We tip the rover's solar deck 30° either way through a gear on its axle; please design that gear. Axial zero is its face towards the bulkhead.

The axle is 12 mm, with two opposite 4 × 4 keys, 10 long, their tops 7.5 mm from the axis. The steel pinion has 17 teeth, module 1.25, 20°, 12 mm wide, at 63.75 mm centres, straight below the axle. With the deck level, one key stands above the axis and one below, and the gear's middle tooth points down at the pinion. A dust cover starts at 12.5 mm. Only a round hub may pass it, through a felt ring of 21.6 mm bore that ends at 15.9; a circlip on the axle sits at 16.

At 31° either way the gear must land on a flat stop. Each stop lies along a tangent to an 11 mm radius round the axle, 26 to 38 mm from the tangent point, which is 113° round from the gear's middle tooth. Peak torque is 12 N m. Little grease, some dust. Two a year.

Centres of 63.75 mm with a 17-tooth pinion call for 85 teeth, a 5:1 step. The deck uses only 62° of that circle between its stops, so I keep 17 teeth, 36° each way from the middle. That leaves 5° beyond the stop, and the teeth still mesh there.

The peak tooth force is 12 / 0.053 = 226 N, some 35 MPa at the root. Strength would allow aluminium, but against a steel pinion in dust it would wear, so the gear is hobbed in 42CrMo4.

The toothed body is 12 mm thick and clears the cover by 0.5. Its 22 mm hub runs on to 16 mm, through the felt and up to the circlip. Two keyways leave 3 mm of hub outside them. Both flanks run straight from the rim to a tangent on the hub, so they lie flat on the stops. A window between hub and rim saves weight and leaves over 5 mm under the teeth.

The part in FreeCAD (millimetres):

```python
"""Panel sector."""

import math
import FreeCAD as App
import Part
from FreeCAD import Vector

KEY_W = 4
KEY_TOP = 7.8
KEY_R = 0.5
SHAFT_D = 12
MODULE = 1.25
SECTOR_TEETH = 85
SECTOR_CUT = 17
GEAR_W = 12
BACKLASH = 0.1
SECTOR_HUB_R = 11
HUB_L = 4


def polar(r, angle):
    return Vector(r * math.cos(math.radians(angle)), r * math.sin(math.radians(angle)), 0)


def arc(r, start, end):
    return Part.Arc(polar(r, start), polar(r, (start + end) / 2), polar(r, end)).toShape()


def round_upright_edges(solid, radius):
    return solid.makeFillet(radius, [e for e in solid.Edges if e.BoundBox.ZLength > 1])


def keyway(start, end, wide, length):
    """Reaches from start to end along x, and both ways along z."""
    way = Part.makeBox(end - start, wide, 2 * length, Vector(start, -wide / 2, -length))
    return round_upright_edges(way, KEY_R)


def keyed_bore(length):
    """A 12 H7 bore along z, both ways, with a keyway toward +x and one toward -x."""
    return [
        Part.makeCylinder(SHAFT_D / 2, 2 * length, Vector(0, 0, -length)),
        keyway(-KEY_TOP, KEY_TOP, KEY_W, length),
    ]


SECTOR_TIP_R, SECTOR_SPAN = MODULE * (SECTOR_TEETH / 2 + 1), 180 * SECTOR_CUT / SECTOR_TEETH
SECTOR_ROOT_R = MODULE * (SECTOR_TEETH / 2 - 1.25)
HEEL_R = SECTOR_TIP_R - 4 * MODULE
FLANK_ANGLE = SECTOR_SPAN + math.degrees(math.acos(SECTOR_HUB_R / HEEL_R))


def teeth():
    """The toothed edge of the sector: involute teeth of 20 degrees, one of them on +x."""
    pitch = MODULE * SECTOR_TEETH / 2
    base, tip, root = pitch * math.cos(math.radians(20)), SECTOR_TIP_R, SECTOR_ROOT_R

    def involute(r):
        a = math.acos(base / r)
        return math.degrees(math.tan(a) - a)

    def half(r):
        return 90 / SECTOR_TEETH - math.degrees(BACKLASH / 2 / pitch) + involute(pitch) - involute(r)

    def flank(angle, side):
        curve = Part.BSplineCurve()
        curve.interpolate([polar(r, angle + side * half(r)) for r in radii])
        return curve.toShape()

    radii = [root + (tip - root) * f for f in (0, 0.15, 0.4, 0.7, 1)]
    edges = []
    gap_start = -SECTOR_SPAN
    for k in range(SECTOR_CUT):
        angle = 360 * (k + 0.5) / SECTOR_TEETH - SECTOR_SPAN
        edges += [
            arc(root, gap_start, angle - half(root)),
            flank(angle, -1),
            arc(tip, angle - half(tip), angle + half(tip)),
            flank(angle, 1),
        ]
        gap_start = angle + half(root)
    edges.append(arc(root, gap_start, SECTOR_SPAN))
    return edges


def make_sector():
    """Its hub reaches through the gear cover's felt ring."""
    span = SECTOR_SPAN
    upper = [polar(SECTOR_ROOT_R, span), polar(HEEL_R, span), polar(SECTOR_HUB_R, FLANK_ANGLE)]
    lower = [polar(SECTOR_HUB_R, -FLANK_ANGLE), polar(HEEL_R, -span), polar(SECTOR_ROOT_R, -span)]
    edges = teeth()
    edges += Part.makePolygon(upper).Edges
    edges.append(Part.Arc(upper[-1], Vector(-SECTOR_HUB_R, 0, 0), lower[0]).toShape())
    edges += Part.makePolygon(lower).Edges
    blank = Part.Face(Part.Wire(edges)).extrude(Vector(0, 0, GEAR_W))

    hub = Part.makeCylinder(SECTOR_HUB_R, GEAR_W + HUB_L)
    blank = blank.fuse(hub).removeSplitter()

    corners = [Vector(16, -8, 0), polar(46, -26), Vector(46, 0, 0), polar(46, 26), Vector(16, 8, 0)]
    window = Part.Face(Part.makePolygon(corners + corners[:1])).extrude(Vector(0, 0, GEAR_W))
    return blank.cut(round_upright_edges(window, 4.5))


sector = make_sector()
for tool in keyed_bore(GEAR_W + HUB_L):
    sector = sector.cut(tool)

result = sector.removeSplitter()
Part.show(result)
```
